A 33 kg shop robot drives and brakes on two wheels. This part is what touches the floor.

- Its seat is a glass-filled nylon rim, 26 mm wide, 108 mm across at the inboard edge and 107.2 mm at the outboard edge. The rim is plain, without flanges.
- The axle, on the rim's centre line, runs 60 mm above the floor.
- Nothing may stand out beyond the rim's edges, since the wheel passes close to the chassis.
- Floor load 69 N. It needs a friction of 0.5 on dry tile or vinyl.
- Peak torque 3 Nm; floor edges of 5 mm.
- No marks on the floor, and no creeping round the rim.
- Yearly need: 2,000.

An axle 60 mm up over a 108 mm rim leaves a 6 mm layer. I mould it in TPU straight onto the rim: TPU wears well, and a separate ring would need glue or a flange to keep it on.

The rim has nothing to lock into, so the bond does all the work. It is lightly loaded: 3 Nm / 54 mm = 56 N over 8,800 mm² is below 0.01 MPa. The TPU grade must bond to nylon, and that, its friction and its marking are to be tested.

Thirty half-round grooves cross the tread. They are 2.2 mm deep at the outboard face and slightly shallower inboard, so the tyre leaves the mould along the axle. About 4.1 mm of TPU stays under them, and their edges help the tyre bite on a floor edge. The outboard corner has a 2 mm radius. Both side faces end flush with the rim.

CAD program (CadQuery, mm):

```python
"""Tyre. z runs outboard along the axle; the rim's inboard edge lies at z = 24, its outboard edge at z = 50."""

import cadquery as cq

FINE_DRAFT = 0.6

WHEEL_D, WHEEL_W, TRACK, RIM_D, TREADS = 120, 26, 290, 108, 30
ARM_X = 108
WHEEL_Z = TRACK / 2 - WHEEL_W / 2 - ARM_X

rim, tread, top = RIM_D / 2, WHEEL_D / 2, WHEEL_Z + WHEEL_W

tyre = (
    cq.Workplane("XZ")
    .moveTo(rim, WHEEL_Z)
    .lineTo(tread, WHEEL_Z)
    .lineTo(tread, top - 2)
    .tangentArcPoint((tread - 2, top), relative=False)
    .lineTo(rim - 0.4, top)
    .close()
    .revolve(360, (0, 0, 0), (0, 1, 0))
)

treads = (
    cq.Workplane("XY", origin=(0, 0, top))
    .polarArray(WHEEL_D / 2, 3, 360, TREADS)
    .circle(4.4 / 2)
    .extrude(-WHEEL_W, taper=FINE_DRAFT)
)

result = tyre.cut(treads)
```
